- One of two arms that carry a needle head out of a lift tower; this one is on the +y side.
- Datum: lead screw axis; z = 0 is 73 mm below the head's top face; +x rearward.
- Carriage: front face at x -13.5, two shoulder screws (5 mm shoulder, M4) at y 13.5, z 18 and 58.
- Head: side face at y 42, two of the same screws at x -49.5, z 53 and 68.5.
- It leaves the tower through an upright slot between sheet edges at x -19.5 (front cover, outside at y 41) and x -12.5 (rear cover, outside at y 45).
- A guard's inner face is at y 49; the screw heads, 2.2 high, must pass too.
- Travels 110 mm vertically.
- Worst load: 73 N upward at x -105 when the lift stalls.
- Needed: 250 a year.

The slot is only 7 mm wide, so a thin, deep arm is the natural shape. I bend 3 mm S235 steel once into an L: one leg lies on the carriage, the other runs forward along the head. It passes the front cover's edge with 1 mm of air and, thanks to the round of the bend, the rear cover's with over 2 mm.

The moment at the carriage face is 73 N × 91.5 mm = 6.7 N m. It twists the short leg, which is 73 mm high: 3 × 6,680 / (73 × 3²) = 31 MPa. That is low for this steel.

The outer face is at y 45, so the screw heads clear the guard by 1.8 mm. All four holes are reamed to 5.02 mm for the shoulders, because they set where the head, and with it the needle, stands. Clearance holes would let the head shift.

The lower front corner is cut off at a slant, as nothing is fastened there. The part is powder-coated with all four holes plugged: a coat of 0.08 mm would close them to 4.86 mm, and the 5 mm shoulders would not enter.

The model, in FreeCAD:

```python
"""Far cheek. Reaches from the carriage out through the tower's slot to the head. Fitted screws locate it at both ends."""

import FreeCAD as App
import Part
from FreeCAD import Vector
from math import sqrt

REAR = Vector(1, 0, 0)
FAR = Vector(0, 1, 0)
FITTED_HOLE = 5.02
VIAL_R = 187
TOWER_X = 292
TOWER_FRONT = -41
CARRIAGE_X = (-13.5, 15)
CHEEK_SCREW_Y = 13.5
CHEEK_SCREW_Z = (345, 385)
CHEEK_T, CHEEK_FRONT, CHEEK_Z = 3, -55.5, 327
HEAD_X = TOWER_X - VIAL_R
HEAD_TOP = 400
HEAD_HEEL = 25
HEAD_HALF = 42
HEAD_SCREW_X = 55.5
HEAD_SCREW_DROP = (4.5, 20)


def bent(t, start, corner, end):
    """The section of a bent sheet from start along +y to its outside corner, then along -x to end. The inside radius is one thickness."""
    x, y = corner
    centre = Vector(x - 2 * t, y - 2 * t, 0)
    diagonal = Vector(1, 1, 0) / sqrt(2)
    a, b = Vector(x, start, 0), Vector(x, centre.y, 0)
    c, d = Vector(centre.x, y, 0), Vector(end, y, 0)
    e, f = Vector(end, y - t, 0), Vector(centre.x, y - t, 0)
    g, h = Vector(x - t, centre.y, 0), Vector(x - t, start, 0)
    edges = [
        Part.LineSegment(a, b).toShape(),
        Part.Arc(b, centre + diagonal * (2 * t), c).toShape(),
        Part.LineSegment(c, d).toShape(),
        Part.LineSegment(d, e).toShape(),
        Part.LineSegment(e, f).toShape(),
        Part.Arc(f, centre + diagonal * t, g).toShape(),
        Part.LineSegment(g, h).toShape(),
        Part.LineSegment(h, a).toShape(),
    ]
    return Part.Face(Part.Wire(edges))


def drill(shape, places, way, d, depth):
    """Holes from places on a face that looks that way."""
    return shape.cut([Part.makeCylinder(d / 2, depth, Vector(*p), way * -1) for p in places])


outer, high = HEAD_HALF + CHEEK_T, HEAD_TOP - CHEEK_Z
cheek = bent(CHEEK_T, 7, (CARRIAGE_X[0], outer), CHEEK_FRONT).extrude(Vector(0, 0, high))

corners = [
    Vector(CHEEK_FRONT, 0, 0),
    Vector(TOWER_FRONT + 1, 0, 0),
    Vector(CHEEK_FRONT, 0, high - HEAD_HEEL - 2),
]
cheek = cheek.cut(Part.Face(Part.makePolygon(corners + corners[:1])).extrude(Vector(0, outer, 0)))

cheek = drill(cheek, [(CARRIAGE_X[0], CHEEK_SCREW_Y, z - CHEEK_Z) for z in CHEEK_SCREW_Z], REAR, FITTED_HOLE, CHEEK_T)
cheek = drill(cheek, [(HEAD_SCREW_X - HEAD_X, outer, high - drop) for drop in HEAD_SCREW_DROP], FAR, FITTED_HOLE, CHEEK_T)

result = cheek.removeSplitter()
Part.show(result)
```
